A suction pool cleaner needs a skirt that holds it to the floor while 4.5 to 6 m³/h of water is drawn in under it and up through the middle. The skirt turns freely on a neck of 99.2 mm diameter, in a groove 16.8 to 21.5 mm above the floor. Below the groove is a pad of 124 mm diameter, above it a flange of 136 mm. Owners change the skirt by hand, over the pad. People may also lift the cleaner by it with 40 N. It has to hold with at least 25 N at the lower flow, never seal to the floor, pass 7 mm debris, ride over drains and spare a vinyl liner. Chlorine and sun are constant, the width limit is 470 mm, and we make 30,000 a year.

The hole must stretch over a 124 mm pad and the rim must bend over drains, so this is a TPU moulding with a 2.2 mm web. The hole is 100 mm across, with a 3.8 mm bead that leaves 0.9 mm of height in the groove to turn. The bead's hold at 40 N needs testing.

Eight finned sectors lie on the floor with smooth soles. The eight plain ones between them form tunnels, each open at the rim by a level scoop 8 mm high. Together the scoops give 1,800 mm², so 4.5 m³/h enters at 0.7 m/s. The resulting 240 Pa would hold with 31 N over the full 0.13 m², but the soles cover 0.04 m² of that. With half the suction under them, 0.113 m² counts and holds with about 27 N, just over the 25 N needed, and the rim can't seal.

Nine fins on each sole, 2 mm thick at the tip, stiffen the rim against folding under. The rim leans outward, to about 421 mm across. Fins and scoops all draw straight up from the mould. Six shallow dimples mark each plain sector.

The model, in build123d:

```python
"""Disc."""

from functools import cache
from math import atan2, cos, degrees, radians, sin, tan
from build123d import *

LEAD_IN = 0.6
DISC_R = 205
DISC_T = 2.2
DISC_HOLE_R, BEAD_W, BEAD_H = 50, 4, 3.8  # the bead is buttoned over the pad by hand
DISC_TOP, DISC_CROWN_R, DISC_KNEE, DISC_SHOULDER = 21, 72, (116, 13), (159, 11)
RIM_LAND, RIM_LEAN = 3, 0.45
SOLE_R, SOLE_RAMP, SOLE_LEAN = 136, 14, 10  # the finned sectors lie flat on the floor, and the plain ones span them as tunnels
SECTORS, FINS, FIN_PITCH = 8, 9, 3
FIN_R, FIN_RAMP, FIN_H, FIN_ROOT, FIN_TIP = 117, 13, 9.5, 2.8, 2
LOBE_R, LOBE_H = 30, 8  # level scoops, 1800 mm2 in all: at 4.5 to 6 m3/h suction holds the disc with 27 to 48 N
DIMPLE_RS, DIMPLE_SPREAD, DIMPLE_BALL, DIMPLE_DEPTH = (132, 150, 168), 6.8, 14, 0.45


def polar(r, angle, centre=(0, 0)):
    return centre[0] + r * cos(radians(angle)), centre[1] + r * sin(radians(angle))


def outline(*points):
    with BuildSketch() as sketch:
        with BuildLine():
            Polyline(*points, close=True)
        make_face()
    return sketch.sketch


def turned(section, arc=360):
    """A body of revolution about Z, from a sketch or from (radius, height) corners."""
    section = outline(*section) if isinstance(section, list) else section
    with BuildPart() as part:
        revolve(Rot(0, 0, -arc / 2 if arc < 360 else 0) * (Plane.XZ * section), Axis.Z, arc)
    return part.part


def rim_height(r):
    """The top of the disc's plain sectors, outside the knee."""
    (r0, z0), (r1, z1) = DISC_SHOULDER, DISC_KNEE if r < DISC_SHOULDER[0] else (DISC_R - RIM_LAND, DISC_T)
    return z0 + (z1 - z0) * (r - r0) / (r1 - r0)


def disc_side(drop, closing):
    """The disc's face of revolution, lowered by drop and closed by further corners."""
    points = [(DISC_HOLE_R + BEAD_W, DISC_TOP), (DISC_CROWN_R, DISC_TOP), DISC_KNEE, DISC_SHOULDER, (DISC_R - RIM_LAND, DISC_T)]
    points = [(r, z - drop) for r, z in points]
    with BuildSketch() as sketch:
        with BuildLine():
            FilletPolyline(*points, radius=25)
            Polyline(points[-1], (DISC_R, DISC_T - drop), *closing, points[0])
        make_face()
    return turned(sketch.sketch)


def sectors(shape, between=False):
    """A copy in the middle of each plain sector, or of each finned one between them."""
    return [Rot(0, 0, 360 / SECTORS * (k + between / 2)) * shape for k in range(SECTORS)]


def lobes(wall):
    """The scoops in the middle of the plain sectors; their roof is level, so that what goes in passes through."""
    return sectors(Solid.make_cylinder(LOBE_R + wall, DISC_R + 10 - SOLE_R + 4, Plane((SOLE_R - 4, 0, LOBE_H - LOBE_R), x_dir=(0, 0, -1), z_dir=(1, 0, 0))))


FIN_ARC = (FINS - 1) * FIN_PITCH


def sole():
    """The smooth underside of a finned sector."""
    start, end = SOLE_R - SOLE_RAMP - 3, DISC_R - RIM_LAND / 2
    side = outline((start, rim_height(start) - 1), (SOLE_R - 1, 0), (end, 0), (end, rim_height(start)))
    plan = outline((0, 0), polar(2 * DISC_R, -FIN_ARC / 2), polar(2 * DISC_R, FIN_ARC / 2))
    with BuildPart() as part:
        add(turned(side, 2 * FIN_ARC))
        loft([Pos(-(FIN_TIP / 2 + z * tan(radians(SOLE_LEAN))) / sin(radians(FIN_ARC / 2)), 0, z) * plan.face() for z in (-1, DISC_TOP)], mode=Mode.INTERSECT)
    return part.part


@cache
def disc_envelope(top=40):
    """All that lies above the disc's underside and inside its leaning rim."""
    bead = DISC_TOP - BEAD_H
    closing = [(DISC_R + RIM_LEAN * DISC_TOP, DISC_TOP), (DISC_R + RIM_LEAN * DISC_TOP, top), (DISC_HOLE_R, top),
               (DISC_HOLE_R, bead + LEAD_IN), (DISC_HOLE_R + LEAD_IN, bead), (DISC_HOLE_R + BEAD_W - 1, bead)]
    with BuildPart() as part:
        add(disc_side(DISC_T, closing))
        add(lobes(0), mode=Mode.SUBTRACT)
        add(sectors(sole(), True))
    return part.part


@cache
def disc_relief():
    """The disc's upper side, solid below: web, fins, scoops and dimples."""
    low, out, deep = -DISC_T, DISC_R + 12, FIN_H + DISC_KNEE[1]
    with BuildSketch() as section:
        Trapezoid(FIN_ROOT, deep, degrees(atan2(deep, (FIN_ROOT - FIN_TIP) / 2)), align=(Align.CENTER, Align.MAX))
        fillet(section.vertices().group_by(Axis.Y)[-1], FIN_TIP / 2 - 0.1)
    start, end = Vector(FIN_R - 3, 0, rim_height(FIN_R - 3) + FIN_H), Vector(out - 2, 0, DISC_T + FIN_H)
    with BuildPart() as fin:
        extrude(Plane(start, x_dir=(0, 1, 0), z_dir=end - start) * section.sketch, (end - start).length)
        ramp = outline((FIN_R - FIN_RAMP, rim_height(FIN_R) - FIN_H), (FIN_R + 2 * FIN_RAMP, rim_height(FIN_R) + 2 * FIN_H - 1), (FIN_R - FIN_RAMP, 3 * FIN_H))
        extrude(Plane.XZ * ramp, FIN_ROOT, both=True, mode=Mode.SUBTRACT)
    brink = SOLE_R - SOLE_RAMP
    hollow = turned([(brink, rim_height(brink) + 0.5), (SOLE_R, DISC_T), (out + 1, DISC_T), (out + 1, rim_height(brink) + 0.5)], FIN_ARC)
    with BuildPart() as part:
        add(disc_side(0, [(out, DISC_T), (out, 3 * low), (DISC_HOLE_R - 1, 3 * low), (DISC_HOLE_R - 1, DISC_TOP)]))
        spots = [(*polar(r, 360 / SECTORS * k + side * DIMPLE_SPREAD), rim_height(r) + DIMPLE_BALL - DIMPLE_DEPTH) for k in range(SECTORS) for side in (-1, 1) for r in DIMPLE_RS]
        with Locations(*spots):
            Sphere(DIMPLE_BALL, rotation=(90, 0, 0), mode=Mode.SUBTRACT)
        add(lobes(DISC_T))
        add(sectors(hollow, True), mode=Mode.SUBTRACT)
        add([copy for n in range(FINS) for copy in sectors(Rot(0, 0, FIN_PITCH * n - FIN_ARC / 2) * fin.part, True)])
    return part.part


with BuildPart() as part:
    add(disc_relief())
    add(disc_envelope(), mode=Mode.INTERSECT)

result = part.part
```
